The upper half of a tube clamp on an underwater vehicle, which also anchors the foam float. Heights are from the tube's axis, x from the centreline.

- Tube: 114.3 mm outside, hard anodised.
- The clamp half below has its face at -0.15 and M5 threads at x = ±74.5. The screws come from above, through two decks that lie from height 8 to 20 with inner edges at x = ±66.5.
- The decks rest on this piece.
- Two M6 float screws at x = ±42.5 enter 14 mm deep from a seat at height 62, each through a sleeve 10 mm across. The float pulls up with 15 N at each.
- Hard tightening may not overstrain the clamp.
- The float's recess is 130 x 26 mm at height 20 and 126 x 22 mm at height 62.3.
- Salt water. Quantity: 240 a year.

The cap does three jobs in one routed profile of 20 mm acetal: it closes on the tube, carries the decks and takes the float's screws.

Its ears reach out to x = ±83 under the decks. They run from height 0.15 to 8, so the deck screws pass through them in 5.5 mm holes and clamp deck, ear and lower half together. The 0.3 mm gap at the tube's axis closes first and limits the strain to 0.6 / 359 = 0.17%.

Above the ears the body narrows to ±62.5 and passes between the decks with 4 mm a side. The flat top at height 62 leaves 4.85 mm over the tube, and it is wide enough for both sleeves to stand on.

The M6 threads are 15.5 mm deep, because a screw in plastic needs length. Their drilled cores stop just short of the bore.

The part in build123d (millimetres):

```python
"""Saddle cap. It lies flat: x across the vehicle, y up, with the tube's axis at y = MAIN_Z = 145."""

from build123d import *

PITCH = {3: 0.5, 4: 0.7, 5: 0.8, 6: 1.0, 10: 1.5}
CLEAR = {3: 3.4, 4: 4.5, 5: 5.5, 6: 6.6}
FLOAT_TOP, FLOAT_T = 233.0, 68.0
BOLT_X = 42.5
DECK_T = 12.0
DECK_TOP = FLOAT_TOP - FLOAT_T
DECK_Z = DECK_TOP - DECK_T
MAIN_Z = 145.0
SADDLE_T, SADDLE_GAP = 20.0, 0.3  # the screws close the gap, which limits the strain in the clamps
SADDLE_HIGH = 83.0
CAP_TOP, CAP_FOOT, CAP_CROWN = 207.0, 63.0, 52.0
HIGH_SCREW_X = 74.5
CAP_THREAD = 15.5
MAIN_OD = 114.3
DOWN = (Align.CENTER, Align.CENTER, Align.MAX)


def outline(corners):
    """A polygon through corners (x, y) or (x, y, radius)."""
    if sum(a[0] * b[1] - b[0] * a[1] for a, b in zip(corners, corners[1:] + corners[:1])) < 0:
        corners = corners[::-1]
    with BuildSketch(mode=Mode.PRIVATE) as sketch:
        Polygon(*[c[:2] for c in corners], align=None)
        for x, y, *radius in corners:
            if radius and radius[0]:
                fillet(sketch.vertices().sort_by_distance((x, y, 0))[0], radius[0])
    return sketch.sketch


def mirrored(half):
    """Corners of one half, followed by their images across x = 0."""
    return half + [(-c[0], *c[1:]) for c in half[::-1]]


def bore(d, depth):
    Cylinder(d / 2, depth, align=DOWN, mode=Mode.SUBTRACT)


def tapped(d, depth):
    """A blind thread, with its core drilled three pitches deeper."""
    bore(d, depth)
    bore(d - PITCH[d], depth + 3 * PITCH[d])


def facing(point, way):
    """A place whose z points along way."""
    return Plane(origin=point, z_dir=way).location


def saddle_cap_profile():
    with BuildSketch(mode=Mode.PRIVATE) as sketch:
        add(outline(mirrored([(SADDLE_HIGH, MAIN_Z + SADDLE_GAP / 2, 2), (SADDLE_HIGH, DECK_Z, 2), (CAP_FOOT - 0.5, DECK_Z, 3.6), (CAP_FOOT - 0.5, DECK_TOP + 15, 20),
                              (CAP_CROWN, CAP_TOP, 3)])))
        with Locations((0, MAIN_Z)):
            Circle(MAIN_OD / 2, mode=Mode.SUBTRACT)
    return sketch.sketch


with BuildPart() as part:
    extrude(saddle_cap_profile(), SADDLE_T / 2, both=True)
    for side in (1, -1):
        with Locations(facing((side * HIGH_SCREW_X, DECK_Z, 0), (0, 1, 0))):
            bore(CLEAR[5], DECK_T)
        with Locations(facing((side * BOLT_X, CAP_TOP, 0), (0, 1, 0))):
            tapped(6, CAP_THREAD)

result = part.part
```
